In a pool robot the scrubbing brush is driven from a ring gear inside the wheel, and at its far end it drives the other wheel the same way. This part joins brush and ring at each end: 120,000 a year. The ring has 53 internal teeth, module 2, 20 degrees, on centres 39 mm away. Measured from the robot's middle plane, its teeth run from 171.7 to 181 mm. The bearing between has a 16.3 mm bore at its outer end, narrowing inward by 0.6 degrees a side, and lies from 151.2 to 171.2 mm. The brush offers a hexagon socket from 132 down to 117 mm, 12.8 mm wide at its mouth and narrowing inward by 0.6 degrees a side, with a hole for a 3.5 mm screw in its floor. At worst 1.7 N m passes through. Everything runs in gritty water without grease, and the part must come out sideways to free the brush.

The 39 mm centres settle the tooth count: (53 − 14) × 2 / 2 = 39, so it has 14 teeth. I make them 8 mm wide in acetal, which runs wet without grease. At 1.7 N m the tooth force is 121 N, and with a form factor of 0.28 the root sees about 27 MPa. The teeth are thinned by 0.175 mm so that grit and moulding scatter don't bind them.

Behind the gear is a 16 mm journal, tapered like its bearing, and then a 12.6 mm hexagon, tapered like its socket, that slides into the brush. One screw goes in from the gear's face, down the hollow middle, and pulls the hexagon home. With the wheel off, removing it lets the whole piece slide out sideways.

The hollow also keeps the walls even for moulding. It is 16.4 mm wide in the gear and narrows from 10 to 8.7 mm further in, with a 2.5 mm floor for the screw's head.

The part in build123d (millimetres):

```python
"""Brush pinion."""

from math import acos, cos, degrees, pi, radians, sin, tan
from build123d import *

WALL = 2.5
DRAFT = 0.6
SMALL, MEDIUM, LARGE = 2.9, 3.5, 4.2  # thread-forming screws
CLEAR = {SMALL: 3.3, MEDIUM: 4.0, LARGE: 4.7}
TRACK_IN = 159
MODULE = 2
PINION_TEETH = 14
BACKLASH = 0.35
GEAR_FROM = 12.7
GEAR_TO = 20.7
JOURNAL_D = 16
HEX, HEX_FROM = 12.6, 117
CORE_HALF = 130


def lean(height, draft=DRAFT):
    return abs(height) * tan(radians(draft))


def polar(r, angle):
    return r * cos(radians(angle)), r * sin(radians(angle))


def outline(corners, grow=0.0):
    """A closed wire through corners (x, y) or (x, y, radius), moved outward by grow."""
    spots = [Vector(*c[:2]) for c in corners]
    turn = 1 if sum(a.cross(b).Z for a, b in zip(spots, spots[1:] + spots[:1])) > 0 else -1
    rounds = []
    for k, p in enumerate(spots):
        u, v = (p - spots[k - 1]).normalized(), (spots[(k + 1) % len(spots)] - p).normalized()
        p = p + Vector(u.Y + v.Y, -u.X - v.X) * (turn * grow / (1 + u.dot(v)))
        r = corners[k][2] if len(corners[k]) > 2 else 0
        r = r and max(r + (grow if turn * u.cross(v).Z > 0 else -grow), 0.4)
        half = acos(min(u.dot(v), 1)) / 2
        rounds.append((p - u * (r * tan(half)), r and p + (v - u).normalized() * (r / cos(half) - r), p + v * (r * tan(half))))
    edges = []
    for (a, mid, b), after in zip(rounds, rounds[1:] + rounds[:1]):
        edges += [Edge.make_three_point_arc(a, mid, b)] if isinstance(mid, Vector) else []
        edges.append(Edge.make_line(b, after[0]))
    return Wire(edges)


def sketch(corners, at=0.0, grow=0.0, on=Plane.XY):
    """The face inside these corners, looking along the plane's normal."""
    face = Face(outline(corners, grow))
    return on.offset(at) * (face if face.normal_at().Z > 0 else -face)


def block(corners, start, end, draft=DRAFT, grow=0.0, on=Plane.XY):
    """The outline at start, drawn to end and narrowing on its way by the draft."""
    way = on.z_dir * (1 if end > start else -1)
    solid = Solid.extrude(sketch(corners, start, grow, on), way * abs(end - start))
    if not draft:
        return solid
    sides = [f for f in solid.faces() if abs(f.normal_at().dot(way)) < 0.5]
    return solid.draft(sides, Plane(on.offset(start).origin, z_dir=way), draft)


def peg(x, y, start, end, d, draft=DRAFT, on=Plane.XY):
    """A round of diameter d at start that narrows toward end by the draft."""
    at = Plane(on.from_local_coords((x, y, start)), x_dir=on.x_dir, z_dir=on.z_dir * (1 if end > start else -1))
    long = abs(end - start)
    return Solid.make_cone(d / 2, d / 2 - lean(long, draft), long, at) if draft else Solid.make_cylinder(d / 2, long, at)


def hole(x, y, start, end, d, on=Plane.XY):
    return peg(x, y, start, end, d, 0, on)


def cut(*tools):
    add(list(tools), mode=Mode.SUBTRACT)


def gear_outline(teeth, root, tip, play):
    """An involute outline with a tooth on +x, thinner by play at the pitch circle."""
    pitch = MODULE * teeth / 2
    base = pitch * cos(radians(20))
    roll = lambda r: degrees(tan(acos(min(base / r, 1))) - acos(min(base / r, 1)))
    half = lambda r: 90 / teeth - degrees(play / 2 / pitch) + roll(pitch) - roll(r)
    start, edges = max(root, base), []
    for k in range(teeth):
        at = lambda r, s, k=k: polar(r, 360 * k / teeth + s * half(r))
        flank = lambda s: [Edge.make_three_point_arc(at(start, s), at((start + tip) / 2, s), at(tip, s))] + ([Edge.make_line(at(root, s), at(start, s))] if start > root else [])
        edges += [*flank(-1), Edge.make_line(at(tip, -1), at(tip, 1)), *flank(1), Edge.make_line(at(root, 1), at(root, -1, k + 1))]
    face = Face(Wire(edges))
    return face if face.normal_at().Z > 0 else -face


def hexagon(flats):
    return [polar(flats / 2 / cos(pi / 6), 60 * k) for k in range(6)]


GEAR_BACK, GEAR_FACE = TRACK_IN + GEAR_FROM, TRACK_IN + GEAR_TO


def pinion(end, floor, face=GEAR_FACE):
    """A pinion on its hollow journal, z from the robot's middle plane."""
    pitch, wide = MODULE * PINION_TEETH / 2, GEAR_TO - GEAR_FROM
    with BuildPart() as gear:
        extrude(gear_outline(PINION_TEETH, pitch - 1.25 * MODULE, pitch + MODULE, BACKLASH / 2).moved(Pos(0, 0, face - wide)), wide)
        add([peg(0, 0, GEAR_BACK, GEAR_BACK + 1, JOURNAL_D + 5, -20), peg(0, 0, GEAR_BACK, end, JOURNAL_D)])
        cut(peg(0, 0, face + 1, GEAR_BACK + WALL, 16.4))
        cut(peg(0, 0, face + 1, floor, 10))
    return gear.part


with BuildPart() as gear:
    add(pinion(CORE_HALF + 2.3, HEX_FROM + WALL))
    add(block(hexagon(HEX), CORE_HALF + 2.3, HEX_FROM))
    cut(peg(0, 0, GEAR_FACE + 1, HEX_FROM + WALL, 10), hole(0, 0, HEX_FROM - 1, HEX_FROM + 4, CLEAR[MEDIUM]))

result = gear.part
```
